- Closes the motor end of a worm gear's bore, keeps the grease in and the bearings down, and lines up the motor's bracket.
- Datum: the gear case's face, on the worm's axis.
- Case: 28 mm bore. The outer rings start 5 inside; a shim ring, 20 × 28 and 0.3 to 0.7 thick, lies on them.
- Bracket, bolted to the face: 28 mm bore to 6.5 outside, then a 24 mm bore to 11 outside.
- Shaft: 10 mm, smooth from 4 to 13 outside. Lip seal: 10 × 19 × 5.
- A lock nut, 19 across, turns from 5 inside to 3 outside.
- A coupling turns from 14 outside onward.
- The worm pushes outward with 1,200 N at peak. Mist outside; 400 a year.

All the surfaces that matter are round and share one axis, so this is a turned piece, 16 mm long, in anodised 6061-T6. Seal seat and pilot are cut in one chucking.

The 27.95 mm pilot lies partly in the case and partly in the bracket, which centres one on the other without dowels. It is 11 mm long, from the bracket's step to the shim. The bracket's screws press it down, and the shim takes up the bearings' width. The pilot has 0.05 mm of play in the case, so it goes in with liquid sealant, which keeps grease in and mist out there.

The worm's push goes through the shim to the cap's inner end, a ring from 22 to 27 mm: 1,200 / 190 = 6 MPa. At the bracket's step it is 10 MPa. Aluminium bears both easily.

The 22 mm bore gives the lock nut 1.5 mm all round. Beyond it, the seal sits in a 19 mm seat behind a 12 mm opening. A 23 mm nose passes through the bracket and ends 2.5 mm before the coupling.

CAD program (CadQuery, mm):

```python
"""Worm cap. Clamps the outer rings of the worm's bearing pair through the shim, holds the seal and centres the bracket.

z runs along the worm's axis into the gear case, whose face lies at z = 46."""

import cadquery as cq

LEAD_IN = 0.5
LIFT_BEARING = (12, 28, 8)
WORM_SEAL = (10, 19, 5)
WORM_BEARING = LIFT_BEARING
WORM_SHIM = (20, 27.8, 0.5)  # DIN 988, picked at assembly so that the cap clamps the outer rings
WORM_HEAD_Z = 51
WORM_CAP_Z, WORM_NOSE_D, WORM_CAP_BORE, WORM_SEAL_Z = (34.5, 39.5, WORM_HEAD_Z - WORM_SHIM[2]), 23, 22, 36  # nose, shoulder and face


def turned(*outline):
    """A solid of revolution about z from its half outline (radius, z)."""
    return cq.Workplane("XZ").polyline(outline).close().revolve(360, (0, 0), (0, 1))


def spigot(d, z, way):
    """Outline points of a shaft's end at z, with its lead-in; way is +1 where the shaft goes on toward +z."""
    return [(d / 2 - LEAD_IN, z), (d / 2, z + way * LEAD_IN)][::way]


WORM_CAP_OUTLINE = [
    (WORM_SEAL[0] / 2 + 1, WORM_CAP_Z[0]), *spigot(WORM_NOSE_D, WORM_CAP_Z[0], 1), (WORM_NOSE_D / 2, WORM_CAP_Z[1]),
    *spigot(WORM_BEARING[1] - 0.05, WORM_CAP_Z[1], 1), *spigot(WORM_BEARING[1] - 0.05, WORM_CAP_Z[2], -1),
    (WORM_CAP_BORE / 2, WORM_CAP_Z[2]), (WORM_CAP_BORE / 2, WORM_SEAL_Z + WORM_SEAL[2] + 1.5), (WORM_SEAL[1] / 2, WORM_SEAL_Z + WORM_SEAL[2]),
    (WORM_SEAL[1] / 2, WORM_SEAL_Z), (WORM_SEAL[0] / 2 + 1, WORM_SEAL_Z)]

result = turned(*WORM_CAP_OUTLINE)
```
